Background: a small brushed motor drives a plastic gear train, and this is the gear on its shaft.

Requirements, measured from the motor's front face:
- Shaft 1.5 mm, with a straight knurl 1.55 mm over its ridges; the shaft ends at 3.1 mm. The motor's boss takes up the first 1.2 mm.
- It drives an acetal wheel 9 mm away: 50 teeth, module 0.3, 20°, profile shift -0.62, tip diameter 15.4 mm. The wheel's face runs from 1.5 to 2.5 mm and may float up by 0.2 mm.
- It turns in a round pocket that narrows from 4.7 to 4.5 mm across and closes at 3.5 mm.
- 4 mN m at stall, 11,100 rpm, both directions, greased.
- 200,000 a year.
- It must never slip on the shaft.

The 5:1 step and the 9 mm centres call for 10 teeth of module 0.3. A profile shift of +0.35 thickens them at the root, and the tip diameter comes to 3.81 mm, clear of the pocket.

Between the tooth roots and the 1.5 mm bore only 0.48 mm is left. Plastic that thin, under constant press-fit stress, would creep and let go of the shaft, so the pinion is brass. C360 cuts freely: the blank is turned, drilled and parted from bar in one holding, then hobbed on its bore so that the teeth run true to it. Tumbling takes off the burrs.

The shaft's knurl bites into the plain bore and carries the torque. The tooth force is only 4 mN m / 1.5 mm = 2.7 N.

A length of 1.7 mm fills the shaft from 1.4 mm to its end. That covers the wheel's face through all its float and leaves 0.2 mm over the motor's boss.

The part in FreeCAD (millimetres):

```python
"""Motor pinion. z = 0 is its end towards the motor, 1.4 mm from the motor's front face; z points to the shaft's end."""

import FreeCAD as App
import Part
from FreeCAD import Vector
from math import acos, cos, pi, radians, sin, tan


class Teeth:
    def __init__(self, count, module, shift, tip_d, form_d):
        self.count = count
        self.module = module
        self.shift = shift
        self.tip_d = tip_d
        self.form_d = form_d


pressure_angle = 20
motor_pinion = Teeth(10, 0.3, 0.35, 3.81, 2.76)
motor_shaft_d = 1.5
pinion_length = 1.7
pinion_bore = motor_shaft_d


def half_angle(teeth, r):
    """Half a tooth's thickness at a radius, in radians; under the base circle the flank is radial."""
    angle = radians(pressure_angle)
    roll = acos(min(teeth.count * teeth.module * cos(angle) / 2 / r, 1))
    return (pi / 2 + 2 * teeth.shift * tan(angle)) / teeth.count + tan(angle) - angle - tan(roll) + roll


def base_r(teeth):
    return teeth.count * teeth.module * cos(radians(pressure_angle)) / 2


def root_r(teeth):
    """The floor of the round root, which is tangent to both flanks."""
    form_r = teeth.form_d / 2
    gap, roll = pi / teeth.count - half_angle(teeth, form_r), acos(min(base_r(teeth) / form_r, 1))
    return form_r * (cos(gap) - sin(gap) * tan((pi / 2 - roll - gap) / 2))


def gear_outline(teeth, turn=0.0):
    """Involute teeth with full round roots; a tooth points along x, before the turn (in teeth)."""
    form_r, tip_r = teeth.form_d / 2, teeth.tip_d / 2
    start_r = max(base_r(teeth), form_r)

    def polar(r, angle):
        return Vector(r * cos(angle), r * sin(angle), 0)

    def flank(r, tooth, side):
        return polar(r, 2 * pi * (tooth + turn) / teeth.count + side * half_angle(teeth, r))

    radii = [start_r + (tip_r - start_r) * k**1.5 for k in (0, 0.25, 0.5, 0.75, 1)]

    def flank_edges(tooth, side):
        """One flank's edges, from the root to the tip."""
        edges = []
        if form_r < start_r:
            edges.append(Part.LineSegment(flank(form_r, tooth, side), flank(start_r, tooth, side)).toShape())
        curve = Part.BSplineCurve()
        curve.interpolate([flank(r, tooth, side) for r in radii])
        edges.append(curve.toShape())
        return edges

    outline = []
    for tooth in range(teeth.count):
        outline += flank_edges(tooth, -1)
        outline.append(Part.LineSegment(flank(tip_r, tooth, -1), flank(tip_r, tooth, 1)).toShape())
        outline += flank_edges(tooth, 1)[::-1]
        root = polar(root_r(teeth), 2 * pi * (tooth + turn + 0.5) / teeth.count)
        outline.append(Part.Arc(flank(form_r, tooth, 1), root, flank(form_r, tooth + 1, -1)).toShape())
    return Part.Face(Part.Wire(outline))


pinion = gear_outline(motor_pinion).extrude(Vector(0, 0, pinion_length))
pinion = pinion.cut(Part.makeCylinder(pinion_bore / 2, pinion_length + 2, Vector(0, 0, -1)))

result = pinion
Part.show(result)
```
